A flooded motor's rotor is kept from sliding forward by a collar on the rear end of its shaft, under 23.5 N. From the shaft's end, the shaft is 2.98 mm across for 4.5 mm, then widens at 30 degrees to 3.99 mm at 5.4 mm. It has a flat, 1.1 mm from the axis and 3.4 mm long, centred at 2.4 mm. A loose washer, 6 mm outside and 4.1 mm inside, lies against the rear bearing, with its near face at 5.5 mm. The collar turns inside fixed bores: 11.5 mm from 1.8 to 4.3 mm, in a bracket that is screwed on after the collar and can be taken off again, and 11 mm beyond. It must come off for service, and is adjusted at assembly to take up end play. 1,500 a year, for use in salt water.

End play has to be taken up on the shaft, so the collar is plain-bored, pushed home on the washer and locked by a screw rather than against a fixed step. A single tapped M3 hole, 2.4 mm from the rear end, puts a grub screw on the flat. The bracket covers this screw, so it is tightened before the bracket goes on, and for service the bracket comes off first.

The outside is 10.5 mm, which clears the tighter fixed bore by 0.25 mm all round. That leaves 3.75 mm of wall for thread, enough to sink a 4 mm grub screw just below the surface once it rests on the flat.

The collar is 5.5 mm long and ends flush with the shaft. The shaft widens before the washer, so the front 1.2 mm of the 3 mm bore is opened to 4.2 mm; without that the collar would jam on the cone and never reach the washer. It is turned from 6061-T6 and anodised.

The model, in CadQuery:

```python
"""Shaft collar, with its rear end at z = 0.

Names that end in _AT are stations from the start of the 11 mm fixed bore, 4.3 mm from the shaft's end.
"""

import cadquery as cq

EDGE = 0.2
DRILL_POINT = 0.3  # length of a 118 degree drill point, in diameters
M3 = 3
REAR_BEARING_AT = 1.7
WASHER_T = 0.5
COLLAR_D, COLLAR_BORE, COLLAR_AT = 10.5, 3, -4.3
COLLAR_L = REAR_BEARING_AT - WASHER_T - COLLAR_AT
COLLAR_SCREW_AT = -1.9
COLLAR_RECESS_D = 4.2
COLLAR_RECESS_L = 1.2


def turned(profile):
    """Revolves a half section, given as (radius, z), about z."""
    return cq.Workplane("XZ").polyline(profile).close().revolve(360, (0, 0, 0), (0, 1, 0))


FLAT_Z = COLLAR_SCREW_AT - COLLAR_AT
COLLAR_OUTSIDE = [(COLLAR_D / 2 - EDGE, 0), (COLLAR_D / 2, EDGE), (COLLAR_D / 2, COLLAR_L - EDGE), (COLLAR_D / 2 - EDGE, COLLAR_L)]
COLLAR_INSIDE = [(COLLAR_RECESS_D / 2, COLLAR_L), (COLLAR_RECESS_D / 2, COLLAR_L - COLLAR_RECESS_L + DRILL_POINT * (COLLAR_RECESS_D - COLLAR_BORE)),
                 (COLLAR_BORE / 2, COLLAR_L - COLLAR_RECESS_L), (COLLAR_BORE / 2, 0)]

screw_hole = cq.Workplane("YZ", origin=(0, 0, FLAT_Z)).circle(M3 / 2).extrude(COLLAR_D)
collar = turned(COLLAR_OUTSIDE + COLLAR_INSIDE).cut(screw_hole)

result = collar
```
